A trailer backing onto a loading dock should meet this piece first. Eleven of them stand on edge side by side, filling 152.4 mm between two steel plates. The plates are 250 mm high and reach 76.2 mm out from the wall.

Measured from the wall and from mid-height, two 19.05 mm rods pass through all eleven at 47.6 mm out and 63.5 mm above and below. The pieces must slide onto them by hand. Once closed in a press, the row has to push back on the plates with 6 to 8 kN, since nothing else keeps it tight.

Each piece takes 1.8 kN straight toward the wall and 0.45 kN of vertical rubbing. Keep at least 30 mm of soft depth in front of the plates, a total reach of 100 to 130 mm and a height of 220 to 280 mm.

It works outdoors down to -20 °C. We need 44,000 a year, very cheaply. Our cutting die stops at 12 mm thickness.

Cheap, tough and springy points to natural rubber carcass from bias-ply truck tyres, whose nylon cords resist spreading and tearing.

Eleven pads share 152.4 mm, or 13.85 mm each. At 15 mm free they are squeezed by 7.6 %. With an assumed modulus of 5 MPa over about 18,400 mm² of plate, that gives 7 kN. Pads are gauged into sets of 165 ± 2 mm to stay within 6 to 8 kN.

That thickness is beyond the die, so a band knife crops slit strip to height and a hollow knife cuts the holes in a jig. The pad is 254 mm high and 114.3 mm deep. Its front edge flares by 2.5 mm to one face and its ends slant by 10°; both stay as cut, because even the lower part of the front stands 35.6 mm beyond the plates. The rear edge is square, to bear on the wall.

The 20.64 mm holes leave 0.8 mm all round the rods. Tear strength at the holes is still to be tested.

CAD program (OpenSCAD, mm):

```openscad
// Pad. Lies on its lipped face. Its rear edge, on the y axis, is square and bears on the dock.

$fn = 96;
eps = 0.01;

INCH = 25.4;
HEIGHT = 10 * INCH;
PROJECTION = 4.5 * INCH;
ROW_PITCH = 5 * INCH;  // between the two tie rods
ROWS = [ROW_PITCH / 2, -ROW_PITCH / 2];
ROD_GAUGE = 1.875 * INCH;  // rod axis from the dock face
ROD_HOLE = 13 / 16 * INCH;
PAD_T = 15;  // free, on average; the stack is closed 7.6 % shorter, with about 7 kN
LIP = 2.5;  // the slit front edge flares out to one face, which makes a ridge at every seam
LIP_LAND = 1.5;
LIP_ROOT = 7;
END_SLANT = 10;  // degrees; the cropped top and bottom edges rise to the same face
PAD_SECTION = [
    [0, 0],
    [PROJECTION, 0],
    [PROJECTION, LIP_LAND],
    [PROJECTION - LIP, LIP_ROOT],
    [PROJECTION - LIP, PAD_T],
    [0, PAD_T]
];

// half the height of the pad at level z
function top(z) = HEIGHT / 2 - z * tan(END_SLANT);

module cropped() {
    low = -eps;
    high = PAD_T + eps;
    translate([-eps, 0, 0])
        rotate([90, 0, 90])
            linear_extrude(height = PROJECTION + 2 * eps)
                polygon([
                    [-top(low), low],
                    [top(low), low],
                    [top(high), high],
                    [-top(high), high]
                ]);
}

module rod_holes() {
    for (row = ROWS)
        translate([ROD_GAUGE, row, -eps])
            cylinder(d = ROD_HOLE, h = PAD_T + 2 * eps);
}

module pad() {
    difference() {
        intersection() {
            rotate([90, 0, 0])
                linear_extrude(height = HEIGHT + 2 * eps, center = true)
                    polygon(PAD_SECTION);
            cropped();
        }
        rod_holes();
    }
}

pad();
```
